Design the top of a survey boat's diesel tank, a welded aluminium trough 580 mm long (x) and 880 mm wide (y) with 4 mm walls, two ends and a baffle across its middle at x = 0. From the tank's centre, it must take a 50 x 3 mm filler neck at y = -270, 12 mm feed and return tubes at x = 230, y = -150 and -230, and a manhole frame of 290 x 190 mm, open 240 x 140 mm, at y = 170. Two 40 mm hold-down straps cross it at x = -175 and 175. The filler can stand full 195 mm above the top. We build ten a year.

The top closes the trough and carries everything that enters the tank, so I make it one flat plate, 580 x 880 x 4 mm. It is laser cut from 5052-H32, which welds well to the aluminium trough; equal 4 mm thickness lets both sides of the seam melt alike.

A full neck adds 0.195 × 840 × 9.81 = 1.6 kPa. The plate only rests on the baffle, so pressure from inside sees the full 572 mm between the ends: roughly 0.5 × 0.0016 × 572² / 4² = 16 MPa. No stiffeners are needed.

The neck stands on the plate over a 44 mm hole, its own bore, so the plate leaves no ledge. But the baffle reaches the plate's underside, and a straight 4 mm edge there would run across the middle of that hole, block 12% of it and could throw fuel back up the neck. I therefore ask the baffle's designer for a notch 60 mm wide and 40 mm deep in its upper edge, centred at y = -270 and cut before the top is welded on. It clears the bore by 8 mm on each side, and the top needs no change for it. The two tubes pass through 12.4 mm holes and are welded round. The manhole opening matches its frame at 240 x 140 mm with 20 mm corners. It straddles the baffle, so a hand reaches both halves of the tank.

The part in build123d (millimetres):

```python
"""Tank top."""

from build123d import *

SOLE_Z = 270
TANK_X, TANK_L, TANK_W, TANK_H, TANK_T, FILLER_Y = 2180, 580, 880, 410, 4, -270
MANHOLE_Y = 170
MANHOLE_L = 240
MANHOLE_W = 140
BELOW = (Align.CENTER, Align.CENTER, Align.MAX)
ABOVE = (Align.CENTER, Align.CENTER, Align.MIN)


def holes(frame, places, d, depth=60, start=5):
    """Holes down the z axes of places, in the piece that stands at frame."""
    with Locations(*(frame.inverse() * p * Pos(0, 0, start) for p in places)):
        Cylinder(d / 2, depth + start, align=BELOW, mode=Mode.SUBTRACT)


TANK = Pos(TANK_X, 0, SOLE_Z)
NECK_D = 50
NECK_WALL = 3
NECK = TANK * Pos(0, FILLER_Y, TANK_H)
PICKUP_D = 12
TANK_TOP, FUEL_TAPS = TANK * Pos(0, 0, TANK_H - TANK_T), [TANK * Pos(230, y, TANK_H) for y in (-150, -230)]  # feed and return

with BuildPart() as plate:
    Box(TANK_L, TANK_W, TANK_T, align=ABOVE)
    holes(TANK_TOP, [NECK], NECK_D - 2 * NECK_WALL)
    holes(TANK_TOP, FUEL_TAPS, PICKUP_D + 0.4)
    with BuildSketch():
        with Locations((0, MANHOLE_Y)):
            RectangleRounded(MANHOLE_L, MANHOLE_W, 20)
    extrude(amount=TANK_T, mode=Mode.SUBTRACT)

result = plate.part
```
